Upper skin of a mower's floating hood, open in the middle for the controls. Datum: ground under the axle's centre, y rearward, z up. Its edge sits in the shell's ledge, 352 mm wide, running from y −403, z 151 to y 127, z 247, above twelve screw cups. Four rubber sockets, 14 mm across and 13 high, carry it, their feet at (±119, −266, 188) and (±132, 55, 254). Round each stands a stop cup of the chassis, 25.2 mm inside, whose rim is 6 mm above the socket's foot. A flap, 207 mm wide from y −244 to 95, opens 95° on 5 mm trunnions, 7 mm long, beside a 28 mm arm at y −255, z 246.5. Forced open, it loads two stops with 180 N each. Magnets: two of 5 x 2 mm at (±99, 36), just under z 292.5, facing the flap's, and one of 10 x 5 at (0, −320, 177). Fingers must get under the flap's tail. Sun, hose, bumps; 20,000 a year.

The panel is both the visible skin and the frame that carries hood and flap. ASA keeps its colour in the sun. Moulding puts every fitting on the back of a 2.8 mm skin, and all of them hang along the draw.

Twelve bosses reach down into the shell's cups, so no screw shows on top. The four socket bosses are 17.2 mm across at the tip and bored to 14 mm. They take the hood's bumps, so each has three gussets.

The flap closes over a ledge 7 mm wide and rests on the bosses of the two small magnets. A raised band 11 mm wide frames it, and dips by up to 12 mm at the tail to let a finger in.

The hinge seats are slots open from below, so the trunnions are simply pushed in; a screw boss beside each takes the part that closes it. Behind them stand two fins, 4.4 mm thick and about 20 mm long. The open flap's stops push up against their free ends, which jut 12 mm past the ledge, so the 180 N bends the fins. It acts about 8.4 mm out from the ledge's edge: 1.5 N m on a section 4.3 mm thick and 11.2 mm deep, or 17 MPa. ASA yields at about 40 MPa, so the fins hold there. The weak spot is the skin round the hinge. Stops and trunnions pull it opposite ways, 24.6 mm apart, which makes 4.4 N m a side; flat skin 2.8 mm thick would need about 85 mm of width a side to stay under 40 MPa. Its arched shape helps, but no sum here shows that it helps enough. So the first mouldings must be tried with 180 N on each stop; if the skin whitens or stays bent, ribs in front of the hinge must be cut into the mould.

CAD program (CadQuery, mm):

```python
"""Top panel."""

import math
import cadquery as cq

RIB = 1.6
SCREW_PILOT = 2.8
RIM_Z = 146
LID_FLANGE = 3
DOME_Z = 173
SENSOR_AT = (0, -320, 165)
POSTS = [(s * x, y, z) for s in (-1, 1) for x, y, z in ((119, -266, RIM_Z + LID_FLANGE), (132, 55, 215))]  # the feet of the rubber buffers
BUFFER_H = 20
BALL_Z = 26
SOCKET_D, SOCKET_H, SOCKET_BALL, SOCKET_BOSS = 14, 13, 7, 17.2
STOP_LAP = 6
PANEL_SCREW_STATIONS, PANEL_CUP = (1, 6, 12, 15, 17, 21), 5
HINGE_Y = -255
HINGE_Z = 246.5
HINGE_W = 28
TRUNNION_D = 5
TRUNNION_L = 7
BOW_R = (20.5, 29)
SADDLE_Z = HINGE_Z - 2.4
SADDLE_T = 2.7
KEEPER_W = 11
CHEEK_T, CHEEK_TOP = 4.4, HINGE_Z + 9
KEEPER_SCREWS = [(s * (HINGE_W / 2 + 0.3 + KEEPER_W / 2), HINGE_Y + 7) for s in (-1, 1)]
CATCHES, CATCH_Z, CATCH_MAGNET, CATCH_GAP = [(-99, 36), (99, 36)], 292.5, (5, 2), 0.4
BUMP_MAGNET, BUMP_MAGNET_AT, GLUE = (10, 5), (*SENSOR_AT[:2], DOME_Z + 4), 0.25  # GLUE: what a magnet's pocket is wider
STATIONS = [
    # seam           shoulder     scoop edge, depth   band
    ((0, -404, 151), (0, -400), (0, -376, 5), (0, -258)),
    ((55, -401, 151), (54, -397), (36, -375, 5), (18, -257)),
    ((102, -393, 153), (100, -389), (66, -372, 5), (34, -254)),
    ((126, -387, 154), (124, -383), (81, -369, 5), (44, -251)),
    ((139, -379, 155), (136, -376), (89, -363, 5), (52, -248)),
    ((145, -365, 158), (142, -363), (93, -350, 5), (59, -244)),
    ((152, -336, 167), (148, -336), (98, -328, 5), (66, -237)),
    ((160, -299, 179), (155, -299), (104, -295, 5), (73, -226)),
    ((166, -260, 191), (161, -260), (108, -260, 4), (78, -212)),
    ((170, -232, 199), (164, -232), (111, -232, 3), (83, -197)),
    ((172, -213, 205), (166, -213), (114, -213, 2), (86, -184)),
    ((173, -188, 223), (168, -188), (118, -188, 1), (90, -166)),
    ((174, -160, 241), (171, -160), (122, -160, 0), (94, -146)),
    ((175, -142, 251), (172, -142), (124, -140, 0), (97, -128)),
    ((176, -112, 258), (173, -112), (128, -110, 0), (101, -104)),
    ((176, -65, 267), (173, -65), (133, -65, 0), (107, -62)),
    ((174, -10, 274), (172, -10), (138, -10, 0), (113, -10)),
    ((171, 33, 278), (169, 31), (141, 30, 0), (116, 30)),
    ((168, 60, 276), (166, 56), (141, 55, 0), (116, 55)),
    ((160, 81, 270), (157, 77), (136, 78, 0), (115, 77)),
    ((141, 104, 262), (138, 100), (122, 97, 0), (107, 95)),
    ((100, 120, 253), (98, 116), (90, 110, 0), (82, 104)),
    ((50, 126, 247), (49, 122), (45, 114, 0), (42, 107)),
    ((0, 127, 247), (0, 123), (0, 115, 0), (0, 107)),
]
SEAM, SHOULDER, SCOOP, BAND = zip(*STATIONS)
PATCHES = (2, 6, 10, 14, 18, 21)  # the stations at which one patch of the skin ends and the next begins
SKIN_WALL = 2.8
SEAM_GAP = 0.4
BAND_W = 11  # the raised band round the flap
FLAP_WALL = 2.6
FLAP_LEDGE = 7
BONNET_TOP, BONNET_Y, BONNET_CURVE = 307, 50, 0.00072  # the bonnet is a dome
CROWN_TOP, CROWN_Y, CROWN_ALONG, CROWN_ACROSS = 302.5, 100, 0.00037, 0.0005  # flap and band are a flatter one
DISH_DEPTH, DISH_X, DISH_Y = 8.5, (52, 92), (-200, 70)  # the hollow in the rear of the flap
DROOP_Y, DROOP = 35, 0.004  # the fall toward the tail
GRIP_DEPTH, GRIP_X = 12, (30, 82)  # the dip in the band that lets a finger under the flap's tail
UP = cq.Vector(0, 0, 1)
HOLLOW_BLEND = (26, 0.7)


def boss(d, root, tip, draft=0.0, at=(0, 0)):
    """A round post or hole, d across at z = root."""
    foot, way, height = cq.Vector(at[0], at[1], root), cq.Vector(0, 0, math.copysign(1, tip - root)), abs(tip - root)
    if draft:
        return cq.Workplane(obj=cq.Solid.makeCone(d / 2, d / 2 - height * math.tan(math.radians(draft)), height, foot, way))
    return cq.Workplane(obj=cq.Solid.makeCylinder(d / 2, height, foot, way))


def rib(start, end, root, tip, thick=RIB, short=0.0, draft=0.6):
    """A rib from start to end in plan, thick at its tip; short slopes its far end, as on a gusset."""
    a, b, lean = cq.Vector(start), cq.Vector(end), abs(tip - root) * math.tan(math.radians(draft))
    way = (b - a).normalized()
    side = UP.cross(way)

    def level(p, q, t, z):
        return cq.Wire.makePolygon([p - side * t + UP * z, q - side * t + UP * z, q + side * t + UP * z, p + side * t + UP * z], close=True)

    return cq.Workplane(obj=cq.Solid.makeLoft([level(a, b, thick / 2 + lean, root), level(a + way * lean, b - way * (lean + short), thick / 2, tip)], True))


def ease(value, start, end):
    t = min(max((value - start) / (end - start), 0), 1)
    return t * t * (3 - 2 * t)


def droop(y):
    return DROOP * max(y - DROOP_Y, 0) ** 2


def crown(x, y):
    """Height of the flap and of the band round it."""
    dish = DISH_DEPTH * ease(y, *DISH_Y) * (1 - ease(abs(x), *DISH_X))
    return CROWN_TOP - CROWN_ALONG * (y - CROWN_Y) ** 2 - CROWN_ACROSS * x * x - dish - droop(y)


def bonnet(x, y):
    """Height of the top panel outside the band."""
    return min(BONNET_TOP - BONNET_CURVE * ((y - BONNET_Y) ** 2 + x * x) - droop(y), crown(x, y) - 0.5) - grip(x, y)


def grip(x, y):
    """How far the top panel dips behind the flap."""
    return GRIP_DEPTH * ease(y, 60, 85) * (1 - ease(abs(x), *GRIP_X)) * (1 - 0.6 * ease(y, 105, 125))


def ledge(x, y):
    """Height of the top panel's ledge under the flap."""
    return crown(x, y) - FLAP_WALL - 1.4 - grip(x, y)


def mirrored(p):
    return cq.Vector(-p.x, p.y, p.z)


def on_line(line):
    """Where the stations lie on the line of a control polygon."""
    longer = [mirrored(line[1]), *line, mirrored(line[-2])]
    return [(a + p * 4 + b) * (1 / 6) for a, p, b in zip(longer, line, longer[2:])]


def rail(line):
    """The closed, symmetric feature line of a half control polygon, as one edge for each patch."""
    ring = [*(mirrored(p) for p in line[:0:-1]), *line[:-1]]
    at = lambda k: ring[(k + len(line) - 1) % len(ring)]
    joints = [*(-k for k in PATCHES[::-1]), *PATCHES, len(ring) - PATCHES[-1]]
    return [
        cq.Edge.makeSpline(
            [(at(k - 1) + at(k) * 4 + at(k + 1)) * (1 / 6) for k in range(a, b + 1)],
            tangents=[(at(k + 1) - at(k - 1)) * 0.5 for k in (a, b)],
            parameters=list(range(b - a + 1)),
            scale=False,
        )
        for a, b in zip(joints, joints[1:])
    ]


def tangents(line):
    longer = [mirrored(line[1]), *line, mirrored(line[-2])]
    return [((b - p).normalized() + (p - a).normalized()).normalized() for a, p, b in zip(longer, line, longer[2:])]


def moved_in(line, by, up=0.0):
    """A line moved inward, square to itself in plan, and upward."""
    return [p + UP.cross(t).normalized() * by + UP * up for p, t in zip(line, tangents(line))]


def drawn_in(line, by, up=0.0):
    """A line scaled toward its middle, for steps wider than its corners are round."""
    wide, middle, long = max(p.x for p in line), (line[0].y + line[-1].y) / 2, (line[-1].y - line[0].y) / 2
    return [cq.Vector(p.x * (1 - by / wide), middle + (p.y - middle) * (1 - by / long), p.z + up) for p in line]


def laid_on(line, height, below=0.0):
    return [cq.Vector(p.x, p.y, height(p.x, p.y) - below) for p in line]


def levelled(line, z):
    return [cq.Vector(p.x, p.y, z) for p in line]


def toward(line, other, by, most=0.48):
    return [p + (q - p) * min(by / (q - p).Length, most) for p, q in zip(line, other)]


def underside(lines, depth):
    """The lines of a surface, moved into the wall by depth."""
    out = []
    for i, line in enumerate(lines):
        row = []
        for k, (p, t) in enumerate(zip(line, tangents(line))):
            normals = [(b[k] - a[k]).cross(t).normalized() for a, b in zip(lines[max(i - 1, 0):i + 1], lines[max(i, 1):i + 2])]
            q = p + (normals[0] + normals[-1]) * (depth / (1 + normals[0].dot(normals[-1])))
            row.append(cq.Vector(q.x if 0 < k < len(line) - 1 else 0, q.y, q.z))
        out.append(row)
    return out


def lofted(lines, blends=None, ring=False):
    """A solid lofted from line to line. blends: for each line, how far its corner is rounded back. The first and last line lie flat, unless the lines run round in a ring."""
    rails = []
    for i, (line, blend) in enumerate(zip(lines, blends or [0] * len(lines))):
        if not blend:
            rails.append(rail(line))
            continue
        reach, most = blend if isinstance(blend, tuple) else (blend, 0.48)
        before, after = toward(line, lines[i - 1], reach, most), toward(line, lines[(i + 1) % len(lines)], reach, most)
        steps = (0, 0.25, 0.5, 0.75, 1) if reach > 10 else (0, 0.5, 1) if reach > 1.4 else (0, 1)
        rails += [rail([a * (1 - t) ** 2 + p * (2 * t * (1 - t)) + b * (t * t) for a, p, b in zip(before, line, after)]) for t in steps]
    faces = [cq.Face.makeRuledSurface(p, q) for a, b in zip(rails, rails[1:] + rails[:1] * ring) for p, q in zip(a, b)]
    if not ring:
        faces += [cq.Face.makeFromWires(cq.Wire.assembleEdges(edges)) for edges in (rails[0], rails[-1])]
    return cq.Workplane(obj=cq.Solid.makeSolid(cq.Shell.makeShell(faces)))


def panel_lines():
    """Seam, shoulder, edge and foot of the scoop, hollow under the band, both edges of the band, both edges of the flap's ledge."""
    seam = moved_in([cq.Vector(*p) for p in SEAM], 0, SEAM_GAP)
    shoulder, edge = (laid_on([cq.Vector(p[0], p[1]) for p in column], bonnet) for column in (SHOULDER, SCOOP))
    top = lambda x, y: crown(x, y) - grip(x, y)
    band = laid_on([cq.Vector(*p) for p in BAND], top)
    sunk = lambda line: [p - UP * s[2] for p, s in zip(laid_on(line, bonnet), SCOOP)]
    foot = sunk(toward(edge, band, 10, 0.25))
    hollow = sunk(toward(band, foot, 20, 0.45))
    rim = laid_on(moved_in(band, BAND_W), top)
    return [seam, shoulder, edge, foot, hollow, band, rim, *(laid_on(moved_in(band, BAND_W + k), ledge) for k in (0.3, FLAP_LEDGE))]


def panel_skin():
    outer = panel_lines()
    inner = underside(outer, SKIN_WALL)
    inner[0], inner[-1] = moved_in(outer[0], SKIN_WALL), moved_in(outer[-1], -0.2, -SKIN_WALL)
    return lofted(outer + inner[::-1], [0, 3, 4, 4, HOLLOW_BLEND, 1.5, 0.8, 0, 0, 0, 0, 0, 0, HOLLOW_BLEND, 0, 0, 0, 0], ring=True)


def panel_room():
    """All that lies under the middle of the top panel's wall."""
    outer = panel_lines()
    middle = underside(outer, SKIN_WALL / 2)
    middle[0], middle[-1] = moved_in(outer[0], SKIN_WALL / 2, -0.5), moved_in(outer[-1], -0.3, -SKIN_WALL / 2)
    return lofted([levelled(middle[0], 130), *middle, laid_on(drawn_in(middle[-1], 4), ledge, SKIN_WALL / 2), levelled(drawn_in(middle[-1], 14), 305)], [0] * 5 + [HOLLOW_BLEND] + [0] * 6)


def panel_screws():
    """The floors of the cups in the shell's flange, on which the top panel's bosses stand."""
    seat = moved_in([cq.Vector(*p) for p in SEAM], SKIN_WALL + 1)
    line = on_line(drawn_in(seat, 10))
    return [(s * round(line[k].x), round(line[k].y), round(line[k].z) - PANEL_CUP) for s in (-1, 1) for k in PANEL_SCREW_STATIONS]


def socket_places():
    return [(x, y, z + BUFFER_H + BALL_Z - SOCKET_BALL) for x, y, z in POSTS]


def hanging_tube(at, bottom, top, d, bore, depth, above):
    """A boss that hangs from the hood: d across at its tip, bored to depth, and cored on up from there."""
    lean = 2 * (top - bottom) * math.tan(math.radians(0.6))
    return (
        boss(d + lean, top, bottom, 0.6, at)
        .cut(boss(bore, bottom, bottom + depth, 0.55, at))
        .cut(boss(above, bottom + depth, top, 0.55, at))
    )


def hinge_cheek(s):
    """A fin that juts from under the ledge into the opening, as deep as the flap lets it be: the hinge arm's stop strikes its free end from below with 180 N."""
    def side(z, tip, thin):
        near, far = HINGE_W / 2 + 0.3 + thin, HINGE_W / 2 + 0.3 + CHEEK_T - thin
        corners = [(s * near, HINGE_Y + 8), (s * far, HINGE_Y + 8), (s * far, HINGE_Y + tip), (s * near, HINGE_Y + tip)]
        return cq.Wire.makePolygon([cq.Vector(x, y, z) for x, y in corners], close=True)

    cheek = cq.Solid.makeLoft([side(SADDLE_Z, BOW_R[1] - 0.6, 0.12), side(CHEEK_TOP, BOW_R[1] - 0.45, 0)], True)
    slope = (
        cq.Workplane("YZ")
        .polyline([(HINGE_Y + 7, CHEEK_TOP - 2.6), (HINGE_Y + 18, CHEEK_TOP + 0.2), (HINGE_Y + 7, CHEEK_TOP + 0.2)])
        .close()
        .extrude(HINGE_W, both=True)
    )
    return cq.Workplane(obj=cheek).cut(slope)  # it follows the ledge


fittings = cq.Workplane("XY")  # all on the underside
for x, y, z in panel_screws():
    fittings = fittings.union(hanging_tube((x, y), z, bonnet(x, y) + 4, 7.4, SCREW_PILOT + 0.15, 11.5, SCREW_PILOT - 0.1))
for x, y, z in socket_places():
    fittings = fittings.union(hanging_tube((x, y), z, bonnet(x, y) + 6, SOCKET_BOSS, SOCKET_D, SOCKET_H, SOCKET_D - 1.6))
for x, y, z in socket_places():  # gussets, as the bosses take the hood's bumps
    at = cq.Vector(x, y)
    for way in (cq.Vector(0, 1), cq.Vector(0, -1), cq.Vector(-x, 0).normalized()):
        fittings = fittings.union(rib(at + way * (SOCKET_D / 2 + 0.6), at + way * 24, bonnet(x, y) + 10, z + STOP_LAP + 4, 1, short=14))
fittings = fittings.union(hanging_tube(BUMP_MAGNET_AT, BUMP_MAGNET_AT[2], 212, BUMP_MAGNET[0] + 3, BUMP_MAGNET[0] + GLUE, BUMP_MAGNET[1], BUMP_MAGNET[0] - 1))
for x, y in KEEPER_SCREWS:  # saddles for the flap's trunnions
    inner, outer = (x + math.copysign(1, x) * k for k in ((SADDLE_T + 0.5 - KEEPER_W) / 2, KEEPER_W / 2 - 1))
    fittings = (
        fittings
        .union(rib((inner, HINGE_Y - 8), (inner, y + 2), 260, SADDLE_Z, SADDLE_T))
        .union(rib((outer, y), (outer, y + 10), 260, SADDLE_Z))
        .union(boss(7.4, 260, SADDLE_Z, 0.6, (x, y)))
        .cut(boss(SCREW_PILOT, SADDLE_Z, SADDLE_Z + 9.6, 0, (x, y)))
    )

panel = panel_skin().union(fittings.intersect(panel_room()))
for s in (-1, 1):
    panel = panel.union(hinge_cheek(s))
for at in CATCHES:
    panel = panel.union(boss(8.4, CATCH_Z, CATCH_Z - 4.4, 1, at))
for d, half_width in ((TRUNNION_D + 0.4, HINGE_W / 2 + TRUNNION_L + 0.3), (TRUNNION_D + 1.6, HINGE_W / 2 + 0.2)):  # room for the hinge arm's trunnions and hub
    panel = panel.cut(cq.Workplane("YZ").center(HINGE_Y, HINGE_Z - 6).slot2D(12 + d, d, 90).extrude(half_width, both=True))
for at in CATCHES:  # pockets for the catch magnets
    panel = panel.cut(boss(CATCH_MAGNET[0] + GLUE, CATCH_Z + 1, CATCH_Z - CATCH_GAP - CATCH_MAGNET[1], 0, at))

result = panel
```
